Inside a hydraulic motor, a rotor turns while its centre circles 2.5 mm off the main axis. This part carries the turn, but not the circling, to the output shaft.

Axial positions in mm, rearward from the middle of the front engagement:
- Both neighbours have inner splines: twelve teeth, module 1, 25°, bore 12.2, roots 15, spaces 2.2 wide on the 12 pitch circle.
- Front spline: -2.8 to 3.7. Ahead of it is a pocket 8 across with its floor at -14.6.
- Rear spline: in the rotor, 3.5 wide, its middle at 37.9.
- A fixed plate with a 16 hole stands from 31.2 to 36.2; the part is inserted through it. Another plate closes the rear at 39.7.
- 15 N m at up to 1,950 rpm, in oil, both directions.
- The part must stay in place lengthwise without fasteners, and show its timing from the rear. Each neighbour's timing mark is in line with a tooth of its inner spline.

Yearly need: 5,000.

An offset of 2.5 mm over 38 mm tilts the part 3.8 degrees, and every tooth rocks five times a turn. Straight flanks would bear on their ends. I crown them to a 10 mm radius over the middle 1.6 mm and carry them on straight from there, so that they slope 4.5 degrees at the ends, and put the 14.6 mm tips on a ball.

The material is 16MnCr5, turned from bar, hobbed at both ends and case hardened, for hard flanks on a tough core. Short, shifted teeth give thick roots. At 2.1 mm thick on the pitch circle they have 0.1 mm of backlash.

The front crown is 4 mm wide. The rear one is 2.1 mm, so that it clears both plates when tilted. The neck is 10.2 mm: 15 N m gives 72 MPa, and it still passes through the 16 mm hole as it swings.

A ball-ended nose in the pocket and a small flat tail against the rear plate hold it lengthwise, with about 0.25 mm of float in all. A dot on the tail, in line with a gap between teeth, marks the timing.

The part in CadQuery (millimetres):

```python
"""Cardan shaft. Passes the rotor's turn, but not its orbit, to the output shaft; z = 0 is the middle of the front crown."""

from math import acos, cos, degrees, hypot, radians, sin, sqrt, tan
import cadquery as cq

DRILL_POINT = 118
DOT_D, DOT_DEPTH = 1.6, 0.2  # timing dots
CARDAN_DOT_R = 4
INNER = dict(module=1, teeth=12, pressure_angle=25, thickness=2.1, minor_d=12.2, major_d=15)
CARDAN_L = 54
CARDAN_SPAN = 38  # from crown to crown
CROWN_D, CROWN_SHIFT = 14.6, 0.7  # short, shifted teeth with thick roots
CROWN_ROOT_D = INNER["module"] * (INNER["teeth"] - 2.5 + 2 * CROWN_SHIFT)
CROWN_W = (4, 2.1)  # front, rear; the rear crown runs between the two plates and touches neither
CROWNING_R, CROWNING_SLOPE = 10, 4.5  # along the tooth the middle of each flank is an arc, whose ends slope more than the cardan tilts; from there it runs straight
CROWNING_L = CROWNING_R * tan(radians(CROWNING_SLOPE))  # half the length of that arc
CROWN_SIDES = (1, 2.1, 0.15)  # cones ahead of and behind the front crown, and ahead of the rear one
CARDAN_TAIL, TAIL_FLAT_R = 1.55, 1  # the tail stops on the middle of the plate that closes the rear
NECK_D, NOSE_D = 10.2, 5
NOSE_CENTRE_D = 1.6
CARDAN_NOSE = CARDAN_L - CARDAN_SPAN - CARDAN_TAIL
NOSE_BALL_R = hypot(CARDAN_NOSE, NOSE_CENTRE_D / 2)


def polar(r, angle):
    return r * cos(radians(angle)), r * sin(radians(angle))


def point_length(d, angle=DRILL_POINT):
    """Height of the cone that a drill leaves."""
    return d / 2 / tan(radians(angle / 2))


def drilled(d, depth):
    return [(d / 2, 0), (d / 2, depth), (0, depth + point_length(d))]


def base_radius(toothing):
    return toothing["module"] * toothing["teeth"] / 2 * cos(radians(toothing["pressure_angle"]))


def tooth_half_angle(r, toothing, backlash=0):
    """Half the angle that an involute tooth, widened by the backlash, covers at radius r."""
    alpha, at_r = radians(toothing["pressure_angle"]), acos(min(base_radius(toothing) / r, 1))
    on_pitch = (toothing["thickness"] + backlash) / (toothing["module"] * toothing["teeth"])
    return degrees(on_pitch + tan(alpha) - alpha - tan(at_r) + at_r)


CROWN_Z = (0, CARDAN_SPAN)


def crown_edge_r(width):
    """The tips lie on a ball."""
    return sqrt((CROWN_D / 2) ** 2 - (width / 2) ** 2)


def cardan_outline():
    """From the nose to the tail, as runs of corners; a ball-shaped arc joins each run to the next."""
    front, rear = CROWN_W[0] / 2, CROWN_W[1] / 2
    front_r, rear_r = (crown_edge_r(width) for width in CROWN_W)
    mouth_z, nose_z = -CARDAN_NOSE, -sqrt(NOSE_BALL_R**2 - (NOSE_D / 2) ** 2)
    return [
        [(0, mouth_z + point_length(NOSE_CENTRE_D, 60)), (NOSE_CENTRE_D / 2, mouth_z)],
        [(NOSE_D / 2, nose_z), (NOSE_D / 2, -front - CROWN_SIDES[0]), (front_r, -front)],
        [(front_r, front), (NECK_D / 2, front + CROWN_SIDES[1]), (NECK_D / 2, CARDAN_SPAN - rear - CROWN_SIDES[2]), (rear_r, CARDAN_SPAN - rear)],
        [(rear_r, CARDAN_SPAN + rear), (TAIL_FLAT_R, CARDAN_SPAN + CARDAN_TAIL), (0, CARDAN_SPAN + CARDAN_TAIL)],
    ]


def flank_relief(along):
    """How far a crowned flank has fallen back on the pitch circle, that far from the middle of the tooth."""
    on_arc = min(abs(along), CROWNING_L)
    return on_arc**2 / (2 * CROWNING_R) + (abs(along) - on_arc) * tan(radians(CROWNING_SLOPE))


def crown_gap(along):
    """The section of one gap between crowned teeth, drawn a little past the tips."""
    root_r, tip_r = CROWN_ROOT_D / 2, CROWN_D / 2 + 0.1
    flank = [polar(r, 180 / INNER["teeth"] - tooth_half_angle(r, INNER, -2 * flank_relief(along))) for r in (root_r, (root_r + tip_r) / 2, tip_r)]
    other = [(x, -y) for x, y in flank]
    return (
        cq.Workplane("XY", origin=(0, 0, along))
        .moveTo(*flank[0])
        .threePointArc(flank[1], flank[2])
        .threePointArc((tip_r + 0.5, 0), other[2])
        .threePointArc(other[1], other[0])
        .threePointArc((root_r, 0), flank[0])
        .wire()
        .val()
    )


CROWN_REACH = CROWN_W[0] / 2 + max(CROWN_SIDES)  # from a crown's middle to where its gaps have run out
CARDAN_DOT = (CARDAN_DOT_R, 0, CARDAN_SPAN + CARDAN_TAIL)

runs = cardan_outline()
gap = cq.Workplane("XY")
for stations in ((-CROWN_REACH, -CROWNING_L), (-CROWNING_L, 0, CROWNING_L), (CROWNING_L, CROWN_REACH)):
    gap = gap.add(cq.Solid.makeLoft([crown_gap(along) for along in stations]))
gap = gap.combine()

profile = cq.Workplane("XZ").polyline(runs[0])
for run, ball_r in zip(runs[1:], (NOSE_BALL_R, CROWN_D / 2, CROWN_D / 2)):
    profile = profile.radiusArc(run[0], -ball_r).polyline(run[1:], includeCurrent=True)
cardan = profile.close().revolve(360, (0, 0), (0, 1))

for z in CROWN_Z:
    for i in range(INNER["teeth"]):
        cardan = cardan.cut(gap.rotate((0, 0, 0), (0, 0, 1), i * 360 / INNER["teeth"]).translate((0, 0, z)))

dot = (
    cq.Workplane("XZ", origin=CARDAN_DOT)
    .polyline([(0, 0)] + [(r, -depth) for r, depth in drilled(DOT_D, 2 * DOT_DEPTH)])
    .close()
    .revolve(360, (0, 0), (0, 1))
)
cardan = cardan.cut(dot)

result = cardan
```
